- Carries trigger pulses, estimated at 150 mA, from a control tab to the gate of a thyristor chip. 100,000 a year.
- Datum: axis of the gate post, at the level of the tab's fork floor. x across, y along, z up.
- Post: 0.5 mm round, top at z = 1.1, soldered to the chip about 5.5 mm below. It must not be levered.
- Tab: x -1.6 to -0.8, with a fork 0.8 mm wide, open upward, centred at y = 17.6.
- Case comb: a notch 1 mm wide, open upward, centred at x = 0.55, from y = 13.2 to 14.4, floor at z = -0.2.
- Silicone sleeve to be threaded on: 0.5 mm bore, 1.1 mm outside, 16 mm long. The notch grips it.
- A power terminal up to 1200 V away comes nearest at x = 2.1, z = -1.3, between y = 2.25 and 9.75.
- Fitted and joined from above, then covered in gel.

Post, notch and fork are all open from above and at one level, so the lead is a flat wire form that drops into all three. It is bent from 0.5 mm copper wire and tinned for soldering. The current hardly matters: 0.15 A on 0.2 mm² is under 1 A/mm². The sleeve's bore sets the diameter.

One end hooks half round the post. Its inside radius of 0.3 mm leaves 0.05 mm round the post, and a 0.8 mm straight tail lets the hook be pinched shut before soldering. The joint is then located without pushing the slender post sideways.

From the hook the wire runs straight along x = 0.55, through the notch. This straight is long enough for the whole 16 mm sleeve, which covers the wire all the way past the power terminal.

A single right-angle bend, 0.55 mm in centreline radius, turns the wire through the fork. It ends 0.4 mm beyond the tab, so solder can form a fillet on both faces.

CAD program (CadQuery, mm):

```python
"""Gate lead 2. The origin is on the post's axis at the wire's centreline, 0.3 mm above the brief's datum."""

import math

import cadquery as cq

TERMINAL_PITCH, FIRST_TERMINAL_Y = 20, -25
TERMINAL_YS = [FIRST_TERMINAL_Y + i * TERMINAL_PITCH for i in range(3)]
INNER_TAB_X = 3.3
FORK_Y = 26.6
SUBSTRATE_Y = TERMINAL_YS[1]
GATE_OFF = 3.5
CHIP_X, CHIP_PITCH = 1.4, 21
SIDES = (1, -1)  # the side, in x, of each thyristor's gate and tabs
CHIPS = [(-side * CHIP_X, SUBSTRATE_Y - side * CHIP_PITCH / 2) for side in SIDES]
LEAD_D = 0.5
LEAD_R = 0.55
LEAD_TAIL = 0.8
GATE_LANE = GATE_OFF - CHIP_X - LEAD_R


def gate_route(n):
    """A lead's post, and the corners of its way from there to the fork of its tab."""
    side, (x, y) = SIDES[n - 1], CHIPS[n - 1]
    way = [(GATE_LANE, y + GATE_OFF), (GATE_LANE, FORK_Y), (INNER_TAB_X + LEAD_TAIL, FORK_Y)]
    return (x + side * GATE_OFF, y + GATE_OFF), [(side * u, v) for u, v in way]


def lead(post, way):
    """A flat wire form that hooks half round its post, which stands at the origin."""
    (x, _), (_, fork_y), (end_x, _) = [(u - post[0], v - post[1]) for u, v in way]
    out, across = math.copysign(1, fork_y), math.copysign(1, end_x - x)
    wire = (
        cq.Workplane("XY")
        .moveTo(-x, out * LEAD_TAIL)
        .lineTo(-x, 0)
        .threePointArc((0, -out * LEAD_R), (x, 0))
        .lineTo(x, fork_y - out * LEAD_R)
        .tangentArcPoint((x + across * LEAD_R, fork_y), relative=False)
        .lineTo(end_x, fork_y)
    )
    return (
        cq.Workplane("XZ", origin=(-x, out * LEAD_TAIL, 0))
        .circle(LEAD_D / 2)
        .sweep(wire)
    )


result = lead(*gate_route(2))
```
